The rear propeller of a survey drone is held on its shaft by one part that also ends the fuselage's outline behind the hub. Design that part; 150 are needed a year.

- The propeller hub is 40 mm across, with a flat rear face.
- The motor shaft is 8 mm. Its M8 thread stands 12 mm out of that face.
- Two pins between motor and hub carry the torque. The part only clamps the hub, and the propeller's thrust presses the hub toward the motor.
- Speed is up to 6,500 rpm, so it must run true.
- Crews change propellers in the field without a spanner.
- Rain, dust and sun, −20 to 50 °C.

Clamping and fairing can be one piece: a nut shaped as an ogive. Turning suits it, since the outside and the thread must share one axis at 6,500 rpm. 6061-T6 holds an M8 thread well and, painted, stands the weather.

- The base is 40 mm across, flush with the hub. The curve leaves it square and runs to a 3 mm tip, 42 mm behind.
- The M8 thread is 16 mm deep for 12 mm of shaft, so the nut always seats on the hub and never on the shaft's end.
- A 4 mm cross hole at 28 mm takes a tommy bar in place of a spanner. The body is still 25 mm across there, and 3 mm of solid metal separates the hole from the end of the bore.

The solid body weighs about 80 g. I accept that for a piece with no joint between nut and fairing. Its M8 thread can still work loose under vibration and braking, since nothing in the shape locks it: wipe both threads clean and put a fresh drop of medium threadlocker on the shaft's thread each time the nut is fitted. It locks only once it has set, and in frost it hardly sets. So after a change in the field the drone can't fly at once: it must stand for the setting time that the threadlocker's maker gives, and in cold weather it must stand somewhere warm.

The part in CadQuery (millimetres):

```python
"""Spinner."""

import math

import cadquery as cq

SPINNER = (40, 42)
TOMMY = (4, 28)
SPINNER_TIP = 1.5

d, long = SPINNER

# The ogive leaves the base vertically, so its centre lies at base height
run = d / 2 - SPINNER_TIP
radius = (run**2 + long**2) / (2 * run)
half_angle = math.atan2(long, radius - run) / 2
arc_mid = (
    d / 2 - radius + radius * math.cos(half_angle),
    radius * math.sin(half_angle),
)

body = (
    cq.Workplane("XZ")
    .moveTo(d / 2, 0)
    .threePointArc(arc_mid, (SPINNER_TIP, long))
    .lineTo(0, long)
    .lineTo(0, 23)
    .lineTo(3.4, 21)
    .lineTo(3.4, 16)
    .lineTo(4, 16)
    .lineTo(4, 0)
    .close()
    .revolve(360, (0, 0), (0, 1))
)

tommy_hole = (
    cq.Workplane("YZ", origin=(-d, 0, TOMMY[1]))
    .circle(TOMMY[0] / 2)
    .extrude(2 * d)
)

result = body.cut(tommy_hole)
```
